A tilting camera ball, 70 mm in diameter, opens on its right side, and this part closes it. Distances run from the ball's centre along the tilt axis. The ball ends at 16 mm, with a 48 mm bore, a 1.5 mm O-ring at its mouth and four M2.5 threads on a 56.6 mm circle, the first 45° from straight ahead. A fixed trunnion enters on the axis: a 688 bearing (8 x 16 x 5 mm) begins at 18.5 mm, and an O-ring on a 9.9 mm land sits at 25.3 mm. The fork's cheek stands at 28 mm. From it a 3.5 mm dog point, 12 mm behind the axis, reaches in to 25 mm and must stop the ball at 120° either way. The tilt motor's plate hangs from this part by two M2 screws, 10.5 mm behind the axis and 15.5 mm above and below it, and the motor's 3 mm shaft ends at 22 mm, 18 mm behind the axis. A 100 N knock may land 44 mm from the axis. Water depth is 2 m; 20 a year.

Nearly all of it is round about the tilt axis, so it is turned from 6061-T6, and only the screw seats and the stop are milled. The outside continues the 70 mm sphere and ends in a flat at 27 mm, 1 mm from the fork. A 47.85 mm spigot centres it in the ball.

The bearing is bonded into a 16.03 mm seat. Outside it the bore narrows to a 10 mm lip, in which the trunnion's O-ring rubs whenever the ball tilts. Bare aluminium would wear there, so the cap is hard anodised.

The stop is an arc groove in the flat, 3.9 mm wide and 2.5 mm deep, which the dog enters by 2 mm. It spans slightly less than 120° each way to allow for the dog's play. The worst knock puts 100 × 44/12 = 367 N on the dog, or 52 MPa in the groove's end.

Inside are two M2 threads for the motor's plate and a 4 mm pocket for the end of its shaft.

The model, in FreeCAD:

```python
"""Ball cap. The origin is the ball's centre; z runs to the right along the tilt axis, and x looks forward."""

import math
import FreeCAD as App
import Part
from FreeCAD import Vector

LOOSE = 0.15  # a loose spigot is this much under its bore
BOND = 0.03  # play of a seat for retaining compound
LEAD = 0.5  # lead-in chamfer
PITCH = {1.6: 0.35, 2: 0.4, 2.5: 0.45, 3: 0.5, 4: 0.7, 5: 0.8, 6: 1, 8: 1.25}
CLEAR = {1.6: 1.8, 2: 2.4, 2.5: 2.9, 3: 3.4, 4: 4.5, 5: 5.5, 6: 6.6, 8: 8.5}
STOP_PLAY = 0.05
BALL_D, BALL_HALF, BALL_SPLIT, BALL_BORE, BALL_ROOM = 70, 27, 16, 48, 18.5
CAP_RING_BORE, CAP_SPIGOT, CAP_CIRCLE, CAP_SCREW_SEAT, CAP_SCREW_ROOM = 44, 4, 56.6, 18, 6
TILT_BEARING_OUTSIDE, TILT_BEARING_WIDTH, DRIVE_TRUNNION_D = 16, 5, 10  # on the right
TILT_MODULE = 0.5
TILT_PINION = 12
TILT_GEAR = 60
TILT_CENTRES = TILT_MODULE * (TILT_PINION + TILT_GEAR) / 2
TILT_PLATE_X = 12
TILT_POSTS = (-10.5, 15.5)
TILT_RANGE = 120
TILT_STOP_R = 12
TILT_STOP_GROOVE = (3.9, 2.5)
DOG = (3.5, 2.5)
N20_SHAFT = (3, 10)
UP, DOWN = Vector(0, 0, 1), Vector(0, 0, -1)


def polar(r, angle, z=0):
    """The point at radius r and angle about z."""
    a = math.radians(angle)
    return Vector(r * math.cos(a), r * math.sin(a), z)


def circle_of(d, count, start=0, z=0):
    """Places on a pitch circle about z."""
    return [polar(d / 2, start + k * 360 / count, z) for k in range(count)]


def drilled(place, way, d, deep):
    """The cutter for a hole that goes from place along way."""
    return Part.makeCylinder(d / 2, deep, place, way)


def tap_drill(d, pitch):
    return round(d - pitch + 0.01, 1) if d > 3 else round(d - pitch, 2)


def tapped(place, way, d, deep, pitch=None):
    """The cutters for a blind thread, with the tap drill running on two pitches under it."""
    pitch = pitch or PITCH[d]
    return [drilled(place, way, d, deep),
            drilled(place, way, tap_drill(d, pitch), deep + 2 * pitch)]


TILT_PLATE_HOLES = [(TILT_POSTS[0], j * TILT_POSTS[1]) for j in (-1, 1)]
TILT_RELIEF = 12
TILT_RELIEF_Z = BALL_ROOM + TILT_BEARING_WIDTH + 0.2


def ball_radius(z):
    return math.sqrt(BALL_D ** 2 / 4 - z ** 2)


seat = (TILT_BEARING_OUTSIDE + BOND) / 2
lip = DRIVE_TRUNNION_D / 2
spigot = (BALL_BORE - LOOSE) / 2
start = BALL_SPLIT - CAP_SPIGOT

ball = Part.Arc(*[Vector(ball_radius(z), 0, z)
                  for z in (BALL_SPLIT, (BALL_SPLIT + BALL_HALF) / 2, BALL_HALF)]).toShape()
outline = Part.makePolygon([Vector(x, 0, z) for x, z in [
    (ball_radius(BALL_HALF), BALL_HALF),
    (lip + 0.3, BALL_HALF),
    (lip, BALL_HALF - 0.3),
    (lip, TILT_RELIEF_Z),
    (TILT_RELIEF / 2, TILT_RELIEF_Z),
    (TILT_RELIEF / 2, BALL_ROOM + TILT_BEARING_WIDTH),
    (seat, BALL_ROOM + TILT_BEARING_WIDTH),
    (seat, BALL_ROOM + 0.3),
    (seat + 0.3, BALL_ROOM),
    (CAP_RING_BORE / 2, BALL_ROOM),
    (CAP_RING_BORE / 2, start),
    (spigot - LEAD, start),
    (spigot, start + LEAD),
    (spigot, BALL_SPLIT),
    (ball_radius(BALL_SPLIT), BALL_SPLIT),
]])
cap = Part.Face(Part.Wire([ball] + outline.Edges)).revolve(Vector(0, 0, 0), UP, 360)

cutters = []
for place in circle_of(CAP_CIRCLE, 4, 45, CAP_SCREW_SEAT):
    cutters.append(drilled(place, DOWN, CLEAR[2.5], CAP_SCREW_SEAT - BALL_SPLIT))
    cutters.append(Part.makeCylinder(CAP_SCREW_ROOM / 2, BALL_HALF, place, UP))
for x, y in TILT_PLATE_HOLES:
    cutters += tapped(Vector(x, y, BALL_ROOM), UP, 2, 4.3)
cutters.append(drilled(Vector(-TILT_CENTRES, 0, BALL_ROOM), UP, N20_SHAFT[0] + 1,
                       TILT_PLATE_X + N20_SHAFT[1] + 0.5 - BALL_ROOM))

swing = TILT_RANGE - math.degrees((TILT_STOP_GROOVE[0] - DOG[0] - STOP_PLAY) / 2 / TILT_STOP_R)
first, last = 180 - swing, 180 + swing
half = TILT_STOP_GROOVE[0] / 2
inner, outer = TILT_STOP_R - half, TILT_STOP_R + half
floor = BALL_HALF - TILT_STOP_GROOVE[1]
groove = Part.Wire([
    Part.Arc(polar(outer, first, floor), polar(outer, 180, floor), polar(outer, last, floor)).toShape(),
    Part.Arc(polar(outer, last, floor), polar(TILT_STOP_R, last, floor) + polar(half, last + 90),
             polar(inner, last, floor)).toShape(),
    Part.Arc(polar(inner, last, floor), polar(inner, 180, floor), polar(inner, first, floor)).toShape(),
    Part.Arc(polar(inner, first, floor), polar(TILT_STOP_R, first, floor) + polar(half, first - 90),
             polar(outer, first, floor)).toShape(),
])
cutters.append(Part.Face(groove).extrude(Vector(0, 0, TILT_STOP_GROOVE[1])))

for cutter in cutters:
    cap = cap.cut(cutter)

result = cap
Part.show(result)
```
